Design the screen that keeps the rear wheels' spray out of a vehicle's battery bay. Heights are from the top of the bay's lower cross tube, widths from the centre line, positive to the vehicle's right.
- It is fixed to the rear faces of two 30 mm posts, centred at ±214 mm.
- Lengthwise tubes cross above the posts, 281 mm up. Between them the bay is open up to the deck, 331 mm up, but for two lengthwise bars, 3 mm thick, at ±181 mm, from 296 to 328 mm up.
- Two 30 mm square frame braces run through it at ±155 mm, 75 mm up. They end on a 30 mm cross tube, flush with the posts' rear faces, and are fillet welded to it. They carry bumper loads, which the screen mustn't share.
- Leads pass at −110 and −15 mm, 247 mm up, and at −29 and +20 mm, 115 mm up. Brake hoses pass at ±182 mm, 29 mm up. All run in rubber grommets for 30 mm holes.
- It carries only itself and these lines.
- 100 a year.

Nothing loads this wall, so it is thin: 1.5 mm S235, laser cut flat. Steel lets it be welded to the posts and coated with the frame, which leaves no screws or seals along its sides.

Below its tongue it measures 420 × 279 mm. That laps each post by 11 mm, enough for a fillet weld along the edge, and ends 1 mm under the lengthwise tubes, so that it goes in without trimming. Between those tubes, though, this alone would leave a gap 51 mm high and 398 mm wide under the deck, and spray would get into the bay through it. So a tongue 394 mm wide and 48 mm high rises there, 2 mm clear of each tube and 3 mm of the deck, with two slots 6 mm wide and 34 mm deep from its top edge for the bars at ±181 mm. A little water may get through the gaps that stay round it.

The braces pass through 42 mm square openings, 6 mm clear all round. If they touched, a knock on the bumper would go into the thin sheet and crack its welds. The welds between the braces and the cross tube, which lies against the sheet, set the size: a 3 mm fillet would overfill a gap of 1.5 mm and tie the sheet to the brace, while 6 mm leaves 3 mm round the weld. The cross tube is no higher than the braces, so slits 6 mm high open into the bay above and below it. Once the frame is coated, a bead of soft sealant closes them; it gives too easily to pass on the bumper's load.

Six round 30 mm holes take the grommets. Using one size for leads and hoses keeps a single grommet in stock.

The model, in FreeCAD:

```python
"""Rear splash wall, seen from behind. In names and notes, y runs to the vehicle's right from the centre line and z up; the sketch draws them as its x and y. The top of the lower cross tube lies at z = 185."""

import FreeCAD as App
import Part
from FreeCAD import Vector

SIDES = (-1, 1)  # left, right
SKIN = 2
DECK_Z = 518
RAIL = 20
RAIL_Y = 214
SKIRT_Z = 155
TUBE = 30
TUBE_R = 4
HALF = TUBE / 2
TOP_Z = DECK_Z - SKIN - RAIL - HALF
LOW_Z = SKIRT_Z + HALF
MID_Z = 260
SPLASH_T = 1.5
STRUT_Y = 155
BEARER_Y = 181  # lengthwise bars under the deck
TONGUE_TOP, TONGUE_H = DECK_Z - SKIN - 3, 48
BRAKE_Z = 222
BRAKE_HALF = 38
PORTS = (96, 118)
CONTROLLER_STUDS = (43, 27, -13, -29, -45)  # y of B+, B-, U, V and W
GROMMET_D, GROMMET_Z = 30, 432
WALL_GROMMETS = [(-1, 1), (-1, 91), (1, -15), (1, -110)]  # end of the bay (-1 front, 1 rear), y of a hole for leads
HOSE_FRONT, HOSE_REAR, PHASE_WAY, ENCODER_WAY = (BRAKE_HALF + sum(PORTS) / 2, BRAKE_Z), (182, 214), (CONTROLLER_STUDS[3], 300), (20, 300)  # y and z in the splash walls
SPLASH_WAYS = {end: [(y, GROMMET_Z) for wall, y in WALL_GROMMETS if wall == end] + more
               for end, more in ((-1, [HOSE_FRONT]), (1, [PHASE_WAY, ENCODER_WAY, *[(side * HOSE_REAR[0], HOSE_REAR[1]) for side in SIDES]]))}
end = 1


def rounded_plate(x, y, width, height, radius):
    """Plate centred on (x, y), with its upright edges rounded."""
    plate = Part.makeBox(width, height, SPLASH_T, Vector(x - width / 2, y - height / 2, 0))
    return plate.makeFillet(radius, [e for e in plate.Edges if e.BoundBox.ZLength > SPLASH_T / 2])


wall = rounded_plate(0, (LOW_Z + TOP_Z) / 2, 2 * RAIL_Y - 8, TOP_Z - LOW_Z - TUBE - 2, 5)

# tongue between the top tubes; its lowest 5 mm overlap the sheet
tongue_w = 2 * (RAIL_Y - HALF) - 4
tongue = Part.makeBox(tongue_w, TONGUE_H + 5, SPLASH_T, Vector(-tongue_w / 2, TONGUE_TOP - TONGUE_H - 5, 0))
wall = wall.fuse(tongue).removeSplitter()

# slots for the bars
cuts = [Part.makeBox(6, 34, SPLASH_T, Vector(side * BEARER_Y - 3, TONGUE_TOP - 34, 0)) for side in SIDES]
cuts += [Part.makeCylinder(GROMMET_D / 2, SPLASH_T, Vector(y, z, 0)) for y, z in SPLASH_WAYS[end]]
if end > 0:
    # clear of the tail braces and their welds, so that it carries none of their load; sealed after coating
    cuts += [rounded_plate(side * STRUT_Y, MID_Z, TUBE + 12, TUBE + 12, TUBE_R + 6) for side in SIDES]

result = wall.cut(cuts).removeSplitter()
Part.show(result)
```
